Behind the cast base of an industrial robot, the supply cables must be plugged in and led inside. This part makes the housing between the base and a separate plate that carries the plugs.

Heights are from the base's underside, depths from its flat rear face.
- Base: four M8 threads, 166 mm to each side of the middle, at heights 70 and 290. Cable opening 300 mm wide, from height 52 to 180.
- Plug plate: 3 mm steel, 376 × 321 mm, leaning 18°. Its top edge is at height 340 and depth 92, its bottom edge at height 35 and depth 191.
- The plate is held by six M5 screws, 17 mm from its top and bottom edges, in the middle and 165 mm to each side. It must come off from outside.
- Plug shells reach 25 mm behind the plate.
- It must bear a pull on the cables. Splashes may enter if they drain.
- 1,500 a year.

Only sealed plugs and insulated cables lie inside, so the housing need not be tight. That allows one folded sheet without a weld.

I cut it by laser from 3 mm DC01, which folds well, and bend roof, floor and both sides forward from the back wall. The corners stay open by half a millimetre along the walls, where water would cling, and by 4 mm at the bends, where it runs out. The side walls are cut along the 18° slope, so the plug plate rests on their edges.

Roof and floor end in lips 26 mm deep, folded into the plate's plane. They carry the six screw points. A 3 mm sheet is thin for an M5 thread, so the holes are 6.4 mm, for self-clinching nuts pressed in from behind.

The back wall has the base's 300 × 128 mm opening and four 9 mm holes for the M8 screws. The bends have a 3 mm inside radius, equal to the sheet.

The part in CadQuery (millimetres):

```python
"""Connector box. Z is the height above the base's underside. X points to the rear, and the base's rear face lies at X = 372, so a depth is X less 372."""

import math
import cadquery as cq

CLEAR = {4: 4.5, 5: 5.5, 6: 6.6, 8: 9, 10: 11, 12: 13.5, 16: 17.5, 20: 22, 24: 25}
TOWER_REAR = 372
TUNNEL_HALF, TUNNEL_LOW, TUNNEL_HIGH = 150, 52, 180

BOX_SCREWS = [(y, z) for y in (-166, 166) for z in (70, 290)]
BOX_HALF, BOX_LOW, BOX_HIGH, BOX_TOP_DEPTH, BOX_SLOPE, BOX_T, BOX_LIP = 188, 35, 340, 92, 18, 3, 26
BOX_SLANT = (BOX_HIGH - BOX_LOW) / math.cos(math.radians(BOX_SLOPE))
BOX_LOW_DEPTH = BOX_TOP_DEPTH + BOX_SLANT * math.sin(math.radians(BOX_SLOPE))
BOX_GAP = 2 * BOX_T + 1  # from the outside to where a side wall begins
PANEL = cq.Plane(
    origin=(TOWER_REAR + BOX_TOP_DEPTH, 0, BOX_HIGH),
    xDir=(math.sin(math.radians(BOX_SLOPE)), 0, -math.cos(math.radians(BOX_SLOPE))),
    normal=(math.cos(math.radians(BOX_SLOPE)), 0, math.sin(math.radians(BOX_SLOPE))),
)
CLINCH = {4: (5.4, 7.9), 5: (6.4, 8.7)}  # shank and body of self-clinching nuts
PANEL_HOLES = [(x, y) for x in (17, BOX_SLANT - 17) for y in (-165, 0, 165)]

t, wide = BOX_T, BOX_HALF - BOX_GAP
CORNER = (False, True, False)


def at_height(z, inward):
    return BOX_TOP_DEPTH + (BOX_HIGH - z) * math.tan(math.radians(BOX_SLOPE)) - inward / math.cos(math.radians(BOX_SLOPE)), z


def side_view(inward, radius):
    """The box's side outline, set inward and rounded, over the width between the side walls."""
    low, high = BOX_LOW + inward, BOX_HIGH - inward
    return (
        cq.Workplane("XZ", origin=(TOWER_REAR, 0, 0))
        .polyline([at_height(high, inward), (inward, high), (inward, low), at_height(low, inward)])
        .close()
        .extrude(wide, both=True)
        .edges("|Y")
        .fillet(radius)
    )


# rear wall, roof, floor and the lips of the sloping front
opening = (
    cq.Workplane(PANEL)
    .center(BOX_SLANT / 2, 0)
    .rect(BOX_SLANT - 2 * BOX_LIP, 2 * BOX_HALF)
    .extrude(2 * t, both=True)
)
box = side_view(0, 2 * t).cut(side_view(t, t)).cut(opening)

# side walls, bent from the rear wall
walls = (
    cq.Workplane("XY", origin=(TOWER_REAR, 0, BOX_LOW + BOX_GAP))
    .box(220, 2 * BOX_HALF, BOX_HIGH - BOX_LOW - 2 * BOX_GAP, centered=CORNER)
    .edges("|Z and <X")
    .fillet(2 * t)
)
inside = (
    cq.Workplane("XY", origin=(TOWER_REAR + t, 0, BOX_LOW))
    .box(220, 2 * (BOX_HALF - t), BOX_HIGH - BOX_LOW, centered=CORNER)
    .edges("|Z and <X")
    .fillet(t)
)
walls = walls.cut(inside)
for side in (1, -1):  # beyond the bend, the side walls are as high as the box
    walls = walls.union(
        cq.Workplane("XY", origin=(TOWER_REAR + BOX_GAP + t, side * (BOX_HALF - t / 2), BOX_LOW))
        .box(220 - BOX_GAP - t, t, BOX_HIGH - BOX_LOW, centered=CORNER)
    )
walls = walls.cut(cq.Workplane(PANEL).rect(1000, 600).extrude(200))
box = box.union(walls)

for low, depth in ((BOX_LOW, BOX_LOW_DEPTH), (BOX_HIGH - t, BOX_TOP_DEPTH)):  # and roof and floor as wide
    box = box.union(
        cq.Workplane("XY", origin=(TOWER_REAR + BOX_GAP + t, 0, low))
        .box(depth - 12 - BOX_GAP - t, 2 * (BOX_HALF - t - 0.5), t, centered=CORNER)
    )

tunnel = (
    cq.Workplane("YZ", origin=(TOWER_REAR, 0, 0))
    .center(0, (TUNNEL_LOW + TUNNEL_HIGH) / 2)
    .rect(2 * TUNNEL_HALF, TUNNEL_HIGH - TUNNEL_LOW)
    .extrude(t)
    .edges("|X")
    .fillet(20)
)
screw_holes = (
    cq.Workplane("YZ", origin=(TOWER_REAR, 0, 0))
    .pushPoints(BOX_SCREWS)
    .circle(CLEAR[8] / 2)
    .extrude(t)
)
panel_holes = (
    cq.Workplane(PANEL)
    .pushPoints(PANEL_HOLES)
    .circle(CLINCH[5][0] / 2)
    .extrude(t, both=True)
)

result = box.cut(tunnel).cut(screw_holes).cut(panel_holes)
```
